An optical bench 170 mm wide and 180 mm high pokes through the left side of a cabinet's upper case, and the wall there must let it in with room for a fitter's hands at both sides and above. Taking positions back from the doors' outer plane and up from the case's underside, the wall spans 22 to 678 mm and is 740 mm high; the bench enters at 230 to 400 and 115 to 295 mm, and a recessed panel behind the wall covers 78.5 to 631.5 and 45 to 698.5 mm, hung on studs at depths of 61.5 and 648.5 mm. An M22 stop button with a 38 mm head sits at (130, 66), an 8 kg door hangs on M5 screws 28 mm in from the outer face, 12 mm above and below heights of 110 and 630 mm, with its seal 35 to 43 mm in, the back panel is held by 4.2 mm tapping screws 22 mm in from the outer face, at heights of 70, 370 and 670 mm, and the roof adds 100 N; we build five a year.

Most of this wall is a window, so what is left has to hold its shape. I cut it from 1.5 mm DC01 sheet and fold 45 mm flanges inward along the full height of the front and rear edges. They stiffen the narrow strips beside the window, and the front one carries the hinge screws and the door's seal.

The window runs from 95 to 590 mm in depth and from 90 to 692 mm in height, with 8 mm corners. That leaves 135 mm in front of the bench and 190 mm behind it for hands. The recessed panel still overlaps the window on every side, by 6.5 mm at the top and more elsewhere, so the window doesn't open into the case. The studs keep solid sheet around them.

The stop button's hole is 22.3 mm. Its head ends at 85 mm, 5 mm under the window's edge. The wall is powder coated after welding.

CAD program (CadQuery, mm):

```python
"""Upper left wall."""

import cadquery as cq

CLEAR = {3: 3.4, 4: 4.5, 5: 5.5, 6: 6.6, 8: 9, 12: 13.5}
TAPPING_PILOT = 3.3
CASE_FRONT, CASE_BACK = 22, 678
CASE_D = CASE_BACK - CASE_FRONT
UPPER_H = 740
SKIN = 1.5
SIDE_FLANGE = 45
HINGE_X = 10
HINGE_END = 110
HINGE_FOOT = 18
HINGE_SCREW = 12
WINDOW_Y, WINDOW_Z = (95, 590), (90, 692)
BACK_SCREW_X = 22
PANEL_HOLE = 22.3  # IEC 60947-5-1 control hole
STOP_AT = (130, 66)  # emergency stop under the window


def case_side(height):
    """A side wall with its flanges turned toward +x."""
    bend = 2 * SKIN
    inside = (
        cq.Workplane("XY", origin=(SKIN, CASE_FRONT + SKIN, 0))
        .box(SIDE_FLANGE, CASE_D - 2 * SKIN, height, centered=False)
        .edges("|Z and <X")
        .fillet(bend - SKIN)
    )
    side = (
        cq.Workplane("XY", origin=(0, CASE_FRONT, 0))
        .box(SIDE_FLANGE, CASE_D, height, centered=False)
        .edges("|Z and <X")
        .fillet(bend)
        .cut(inside)
    )
    back_holes = (
        cq.Workplane("XZ", origin=(0, CASE_BACK, 0))
        .pushPoints([(BACK_SCREW_X, z) for z in (70, height / 2, height - 70)])
        .circle(TAPPING_PILOT / 2)
        .extrude(SKIN)
    )
    hinge_holes = (
        cq.Workplane("XZ", origin=(0, CASE_FRONT, 0))
        .pushPoints([(HINGE_X + HINGE_FOOT, z + s * HINGE_SCREW) for z in (HINGE_END, height - HINGE_END) for s in (-1, 1)])
        .circle(CLEAR[5] / 2)
        .extrude(-SKIN)
    )
    return side.cut(back_holes).cut(hinge_holes)


window = (
    cq.Workplane("YZ")
    .center(sum(WINDOW_Y) / 2, sum(WINDOW_Z) / 2)
    .rect(WINDOW_Y[1] - WINDOW_Y[0], WINDOW_Z[1] - WINDOW_Z[0])
    .extrude(SKIN)
    .edges("|X")
    .fillet(8)
)
stop_hole = cq.Workplane("YZ").center(*STOP_AT).circle(PANEL_HOLE / 2).extrude(SKIN)

result = case_side(UPPER_H).cut(window).cut(stop_hole)
```
